Six disc thyristors of a 3,000 A rectifier, each giving 500 A mean, need one common conductor that collects their current, carries their clamped stacks of about 7 kg each, and hands the current on at its rear end. Measured back from two M10 support bolts, 90 mm apart in height, the stacks' axes lie at 72, 292, 417, 637, 762 and 982 mm, on alternate sides; each presses a 75 mm square cooling block on the conductor with 24 kN, is centred by a 3.5 mm pin and is held by two M12 bolts 50 mm above and below its axis. The output bar, 150 mm high, overlaps from 1,107 to 1,207 mm with four M12 bolts on a 50 mm square; an earthed plate stands 38 mm ahead of the support bolts, and 200 sets are built a year.

One flat copper bar of 150 x 10 mm serves as conductor, seat and beam. Its full section carries 3,000 / 1,500 = 2.0 A/mm2. Beside the last stack two bolt holes and a pin hole take 30.5 mm of its height, which leaves 1,195 mm2 and 2.5 A/mm2.

The bar stands on edge, so its height bears the weight of the stacks, and both faces are free for them. All clamp bolts pass through 13.5 mm holes, and a 3.5 mm hole on each axis takes the centring pin.

It is 1,222 mm long. At the rear it covers the whole 100 mm lap, where about 14,400 mm2 of contact carry 0.2 A/mm2. At the front it ends 15 mm past the support bolts, 23 mm from the earthed plate. Flat bar only has to be sawn and drilled, which suits 200 a year, and tin keeps the contact faces from oxidising.

CAD program (build123d, mm):

```python
"""Cathode bar.

y runs back from its front end, 15 ahead of the support bolts; z runs up from the stacks' axes.
The constants that end in _Y or _YS are measured from the face of the cabinet's door.
"""

from build123d import *

CORE_Y, LIMB_PITCH = 880, 345
LIMB_YS = [CORE_Y + k * LIMB_PITCH for k in (-1, 0, 1)]
REACTOR_Y = 1510
BUS_W, BUS_T, LAP, LAP_PITCH = 150, 10, 100, 50
CATHODE_Y = 338
FRONT_POST_Y = 353
POST_PITCH = 90
STACK_STAGGER = 110  # from a limb of the transformer to the two stacks that it feeds, along y
DISC_PIN = 3.5
CLAMP_PITCH = 100
CLEAR = {3: 3.4, 4: 4.5, 5: 5.5, 6: 6.6, 8: 9, 10: 11, 12: 13.5, 16: 17.5}
X, Y, Z = Vector(1, 0, 0), Vector(0, 1, 0), Vector(0, 0, 1)
UP = (Align.CENTER, Align.CENTER, Align.MIN)
CUT = Mode.SUBTRACT
BOTH = (-1, 1)


def at(point, way=Z, across=None):
    """A place whose z points along way and whose x along across."""
    return Location(Plane(point, x_dir=across or (Y if abs(way.X) > 0.5 else X), z_dir=way))


def corners(pitch, u=0, v=0):
    return [(u + a * pitch[0] / 2, v + b * pitch[1] / 2) for a in BOTH for b in BOTH]


def block(x0, x1, y0, y1, z0, z1, mode=Mode.ADD):
    with Locations(((x0 + x1) / 2, (y0 + y1) / 2, (z0 + z1) / 2)):
        Box(abs(x1 - x0), abs(y1 - y0), abs(z1 - z0), mode=mode)


def drill(d, points, way, depth, mode=CUT):
    with Locations(*[at(point, way) for point in points]):
        Cylinder(d / 2, depth, align=UP, mode=mode)


LAP_HOLES = corners((LAP_PITCH, LAP_PITCH))
STACK_YS = [y - s * STACK_STAGGER for y in LIMB_YS for s in BOTH]

with BuildPart() as bar:
    block(0, BUS_T, 0, REACTOR_Y + LAP / 2 - CATHODE_Y, -BUS_W / 2, BUS_W / 2)
    drill(CLEAR[12], [(0, y - CATHODE_Y, s * CLAMP_PITCH / 2) for y in STACK_YS for s in BOTH], X, BUS_T)
    drill(DISC_PIN, [(0, y - CATHODE_Y, 0) for y in STACK_YS], X, BUS_T)
    drill(CLEAR[10], [(0, FRONT_POST_Y - CATHODE_Y, s * POST_PITCH / 2) for s in BOTH], X, BUS_T)
    drill(CLEAR[12], [(0, REACTOR_Y - CATHODE_Y + y, z) for y, z in LAP_HOLES], X, BUS_T)

result = bar.part
```
